A cart's sprung drive wheel slides on four upright posts that hang from the frame. This pad holds two of the posts and two of the four springs, on the side towards the cart's middle.

Datum: the wheel's steering axis. The posts are 205 mm to the side, at 166 mm ahead and behind. The springs, 48 mm across, are 130 mm to the side, also at ±166. The pad is welded between two beams whose faces lie 273 mm ahead and 215 mm behind. Sideways there is room from 10 to 350 mm.

Each post has a 44 mm collar that bears on the underside, a 20 mm pilot 10 mm long, and an M16 thread for a nut above. All four posts must be parallel. Each brings a 450 N·m bending moment from any direction, and each spring pushes up with 2.4 kN. The deck is 45 mm above the pad's underside. 240 a year.

Two things matter: stiffness under the posts' moments, and seats that are true after welding. I take S355 plate, 15 mm thick, 170 mm wide and 488 mm long to fill the gap between the beams. The width covers both rows with metal around them.

The worst section is through a post and its spring. The two posts' moments and the springs add up to about 490 N·m there, on about 4,150 mm³, so 118 MPa.

The outline is laser cut and nothing else is done before welding. Afterwards the underside is milled: a 46 mm face 2 mm deep for each collar, a 20 mm pilot hole through it, and a 50 mm pocket 3 mm deep that keeps each spring in place. The seats of all four posts are cut in one set-up, so heat from the welds cannot tilt them against each other. At the collar 13 mm of plate remains, more than the pilot's length, so the nut clamps on the plate.

The part in build123d (millimetres):

```python
"""Inner drive pad."""

from build123d import *

WIDTH = 1500
LENGTH = 1950
SKIN = 2
FRAME_X = WIDTH / 2 - SKIN
FRAME_Y = LENGTH / 2 - SKIN
BEAM = 100
INNER_X, INNER_Y = FRAME_X - BEAM, FRAME_Y - BEAM
CROSS_Y = 335
BAY_LENGTH, BAY_Y = INNER_Y - CROSS_Y - BEAM / 2, (INNER_Y + CROSS_Y + BEAM / 2) / 2
WHEEL_X, WHEEL_Y = 400, 600
PAD_T = 15
DRIVE_PAD_W = 170
GUIDE_X = 205
GUIDE_Y = 166
PILOT_D = 20
SEAT_FACE_D = 46
SEAT_SINK = 2
SPRING_X = 130
SPRING_POCKET = 50
SPRING_SINK = 3


def bars(points, d, low, high):
    """Upright round bars, to add as pins or take away as holes."""
    return [Solid.make_cylinder(d / 2, high - low, Plane((x, y, low))) for x, y in points]


def pad_holes(side):
    """On the inner (-1) or outer (1) drive pad: the guide posts and the springs."""
    return [[(side * x, s * GUIDE_Y) for s in (-1, 1)] for x in (GUIDE_X, SPRING_X)]


def drive_pad_outline(side):
    with BuildSketch() as outline:
        with Locations((side * (INNER_X - WHEEL_X - DRIVE_PAD_W / 2), WHEEL_Y - BAY_Y)):
            Rectangle(DRIVE_PAD_W, BAY_LENGTH)
    return outline.sketch


side = -1

guides, springs = pad_holes(side)
with BuildPart() as pad:
    extrude(drive_pad_outline(side), amount=PAD_T)
    add(bars(guides, PILOT_D, 0, PAD_T) + bars(guides, SEAT_FACE_D, 0, SEAT_SINK) + bars(springs, SPRING_POCKET, 0, SPRING_SINK), mode=Mode.SUBTRACT)

result = pad.part
```
